Each side of a small robot is driven by a gearmotor through one pair of spur gears. Design the motor's gear.

- Motor shaft: 4 mm with a flat, 3.5 mm across it, reaching 4.7 mm from the motor's face (the datum).
- Mating gear: 23 teeth, module 0.8, 20° pressure angle, hardened. Its teeth lie from 0.6 to 4.6 mm, and the centres are 16.0 mm apart.
- A belt pulley's flange turns past the end of the teeth, 5.1 mm from the datum.
- Motor: 330 rpm and 0.41 N m rated. A clutch limits overloads to 0.96 N m at this gear.
- Dry friction clutches run in the same space, so neither oil nor grease is allowed.
- The drive reverses often.
- 400 a year.

Centres of 16.0 mm at module 0.8 make 40 teeth in all, so this gear has 17. That is about the fewest that a standard 20° tooth allows without undercut.

At the clutch's limit the teeth carry 0.96 / 0.0068 = 141 N. On 4 mm of face the flank pressure comes to roughly 1,000 MPa. Soft steel would pit, so the blank is 16MnCr5, turned, broached, hobbed and case hardened to 60 HRC, which bears about 1,400 MPa. A dry film on the teeth replaces grease.

The gear is 4.4 mm wide and starts 0.3 mm from the motor's face. It overlaps the mating teeth at both ends and stays 0.4 mm clear of the pulley flange.

The bore has 0.06 mm of play and a flat, which drives; retaining compound fills the play, so that reversing does not hammer it. Between bore and tooth roots there are 3.8 mm of steel.

CAD program (CadQuery, mm):

```python
"""Pinion. z = 0 is its end toward the motor, 0.3 mm from the motor's face."""

import math
import cadquery as cq

MODULE = 0.8
PINION_TEETH = 17
BACKLASH = 0.08
MOTOR_SHAFT_D = 4
MOTOR_FLAT = 3.5
PINION_W = 4.4
PINION_PLAY = 0.06


def involute_gear(teeth):
    pitch, pressure = MODULE * teeth / 2, math.radians(20)
    base, tip, root = pitch * math.cos(pressure), pitch + MODULE, pitch - 1.25 * MODULE
    roll = lambda r: math.tan(a := math.acos(min(base / r, 1))) - a
    half = lambda r: (math.pi * MODULE / 2 - BACKLASH) / (2 * pitch) + roll(pitch) - roll(r)
    at = lambda r, k, s: (r * math.cos(a := 2 * math.pi * k / teeth + s * half(r)), r * math.sin(a))
    gear = cq.Workplane("XY").moveTo(*at(root, 0, -1))
    for k in range(teeth):
        gear = (
            gear.lineTo(*at(base, k, -1))
            .threePointArc(at(pitch, k, -1), at(tip, k, -1))
            .lineTo(*at(tip, k, 1))
            .threePointArc(at(pitch, k, 1), at(base, k, 1))
            .lineTo(*at(root, k, 1))
            .lineTo(*at(root, k + 1, -1))
        )
    return gear.close()


def motor_shaft_section(play=0):
    radius = (MOTOR_SHAFT_D + play) / 2
    flat = MOTOR_FLAT - MOTOR_SHAFT_D / 2 + play / 2
    y = math.sqrt(radius**2 - flat**2)
    return cq.Workplane("XY").moveTo(flat, y).threePointArc((-radius, 0), (flat, -y)).close()


result = (
    involute_gear(PINION_TEETH)
    .extrude(PINION_W)
    .cut(motor_shaft_section(PINION_PLAY).extrude(PINION_W))
)
```
